Base of a normally closed diaphragm valve for ultra-pure gas. Sizes in mm; heights from the underside, diameters about the inlet axis.

- Panel block: flange 28.4 square, 6.6 thick; four M4 screws from above on a 21.74 square, heads 7 across; 4.6 ports at centre and 7.75 off; C-seal recesses 7.4 x 0.6, helium-checked from the edge.
- Plastic seat ring: 7.8 across, bore 4.6, height 6 to 8; side straight for 0.8, then a 20° cone. No loose retainer.
- Two diaphragms, 18.5 across, at height 8; rim clamped from 17.2 to 18 with 5 kN by a ring 18.5 across.
- Housing: male M20x1, 5.8 long, from height 11.96; its 28 mm shoulder is at 20.96.
- Diaphragm leaks must show outside.
- Vacuum to 10.3 bar, proof 15; silane, NF3; -10 to 60 C.
- Cv 0.25; gas passages Ra 0.25 um or smoother.
- 5,000 a year.

The body carries clean gas between two ports and holds the diaphragms' seal to the room. It is 316L, turned with ledge, seat pocket and thread in one chucking to keep them concentric, then milled, lapped and electropolished.

Gas crosses the seat into a ring-shaped well, 8.8 to 16.4 mm across. The outlet port's full bore stops 3.5 mm up; carried on, it would reach 10.05 mm from the axis and cut the ledge. A 3.5 mm drilling, 6.3 mm off axis, joins it to the well with 9.6 mm2.

The ledge's R0.2 edge ends at 16.8 mm across, clear of the band clamped from 17.2 mm. A 0.5 mm lip, staked inward by 20°, holds the seat.

Without its four 7.5 mm flutes, the 25 mm cup would foul the screw heads by 0.6 mm. The wall left at the thread relief is 1.5 mm; 5,000 N / 158 mm2 gives 32 MPa there.

A 1 mm side hole shows diaphragm leaks, and a 1 x 0.3 mm groove leads helium to both C-seals.

The model, in OpenSCAD:

```openscad
// Body.

$fn = 96;
eps = 0.01;

EDGE = 0.3;
VENT_D = 1;
VENT_DEEP = 3.5;
FLANGE = 28.4;
FLANGE_T = 6.6;
BOLTS = 21.74;  // square of the holes for M4
BOLT_D = 4.4;
PORT_D = 4.6;
PORT_OFF = 7.75;
PORT_DEEP = 3.5;
SEAL_D = 7.4;  // C-seal counterbores
SEAL_DEEP = 0.6;
TEST_W = 1;  // groove that leads helium from the edge to both C-seals
TEST_DEEP = 0.3;
CUP_D = 25;
CUP_TOP = 18;
FLUTE_D = 7.5;  // room for the screw heads
NOSE_D = 20;
RELIEF_OVER = 0.2;  // relief behind an inside thread
RELIEF_W = 1.6;
PILOT_D = 18.6;  // centres the diaphragms on their ledge, whose edge is rounded
LEDGE = 8;
LEDGE_R = 0.2;
WELL_IN = 8.8;  // ring-shaped well round the seat
WELL_OUT = 16.4;
WELL_FLOOR = 6;
WELL_R = 0.5;
OUTLET_D = 3.5;  // from the well down into the side port
OUTLET_END = 2;
OUTLET_OFF = (WELL_IN + WELL_OUT) / 4;
LIP_H = 0.7;  // lip that is staked over the seat
SEAT_D = 7.8;
SEAT_H = 2;
SEAT_SIDE = 0.8;
SEAT_SLOPE = 20;
FOIL = 0.08;
PLIES = 2;
HOLDER_H = 7.3;
SOCKET_DEEP = 3.5;
SEAT_AT = LEDGE - SEAT_H;
HOLDER_AT = LEDGE + PLIES * FOIL;
HOUSING_AT = HOLDER_AT + HOLDER_H - SOCKET_DEEP;
LIP_ROOT = SEAT_AT + SEAT_SIDE;

staked = true;

lean = staked ? LIP_H * tan(SEAT_SLOPE) : 0;  // the lip stands upright until the seat is in

function arc(x, y, r, from, to, steps = 12) =
    [for (i = [0 : steps]) let (a = from + (to - from) * i / steps) [x + r * cos(a), y + r * sin(a)]];

module disc(d, low, high) {
    translate([0, 0, low])
        cylinder(d = d, h = high - low);
}

// A drilled hole with its 118 degree point, going up from the origin.
module drilled(d, depth) {
    disc(d, -eps, depth);
    translate([0, 0, depth - eps])
        cylinder(d = d, h = eps);
    translate([0, 0, depth])
        cylinder(d1 = d, d2 = 0, h = 0.3 * d);
}

module at_bolts() {
    for (x = [-1, 1], y = [-1, 1])
        translate([x * BOLTS / 2, y * BOLTS / 2, 0])
            children();
}

module flange_outline() {
    hull() {
        square([FLANGE, FLANGE - 2 * EDGE], center = true);
        square([FLANGE - 2 * EDGE, FLANGE], center = true);
    }
}

module flange() {
    hull() {
        linear_extrude(0.001)
            offset(delta = -EDGE)
                flange_outline();
        translate([0, 0, EDGE])
            linear_extrude(FLANGE_T - EDGE)
                flange_outline();
    }
}

module cup() {
    difference() {
        rotate_extrude()
            polygon([
                [0, FLANGE_T - eps],
                [CUP_D / 2, FLANGE_T - eps],
                [CUP_D / 2, CUP_TOP - EDGE],
                [CUP_D / 2 - EDGE, CUP_TOP],
                [0, CUP_TOP]
            ]);
        at_bolts()
            disc(FLUTE_D, FLANGE_T - 2 * eps, CUP_TOP + eps);
    }
}

// Everything that is turned from the top: seat, lip, well, ledge, relief and thread.
module bore() {
    rotate_extrude()
        polygon(concat(
            [
                [0, SEAT_AT],
                [SEAT_D / 2, SEAT_AT],
                [SEAT_D / 2, LIP_ROOT],
                [SEAT_D / 2 - lean, LIP_ROOT + LIP_H],
                [WELL_IN / 2 - lean, LIP_ROOT + LIP_H],
                [WELL_IN / 2, LIP_ROOT]
            ],
            arc(WELL_IN / 2 + WELL_R, WELL_FLOOR + WELL_R, WELL_R, 180, 270),
            arc(WELL_OUT / 2 - WELL_R, WELL_FLOOR + WELL_R, WELL_R, 270, 360),
            arc(WELL_OUT / 2 + LEDGE_R, LEDGE - LEDGE_R, LEDGE_R, 180, 90),
            [
                [PILOT_D / 2, LEDGE],
                [PILOT_D / 2, HOUSING_AT - RELIEF_W],
                [(NOSE_D + RELIEF_OVER) / 2, HOUSING_AT - RELIEF_W],
                [(NOSE_D + RELIEF_OVER) / 2, HOUSING_AT],
                [NOSE_D / 2, HOUSING_AT],
                [NOSE_D / 2, CUP_TOP + eps],
                [0, CUP_TOP + eps]
            ]
        ));
}

difference() {
    union() {
        flange();
        cup();
    }
    at_bolts()
        disc(BOLT_D, -eps, FLANGE_T + eps);
    bore();
    for (x = [0, PORT_OFF])
        translate([x, 0, 0])
            disc(SEAL_D, -eps, SEAL_DEEP);
    translate([0, -TEST_W / 2, -eps])
        cube([FLANGE / 2 + eps, TEST_W, TEST_DEEP + eps]);
    disc(PORT_D, -eps, SEAT_AT + eps);  // inlet
    translate([PORT_OFF, 0, 0])
        drilled(PORT_D, PORT_DEEP);  // outlet
    translate([OUTLET_OFF, 0, LEDGE])
        rotate([180, 0, 0])
            drilled(OUTLET_D, LEDGE - OUTLET_END);
    translate([0, CUP_D / 2, HOUSING_AT - RELIEF_W / 2])
        rotate([90, 0, 0])
            drilled(VENT_D, VENT_DEEP);  // sniffer hole
}
```
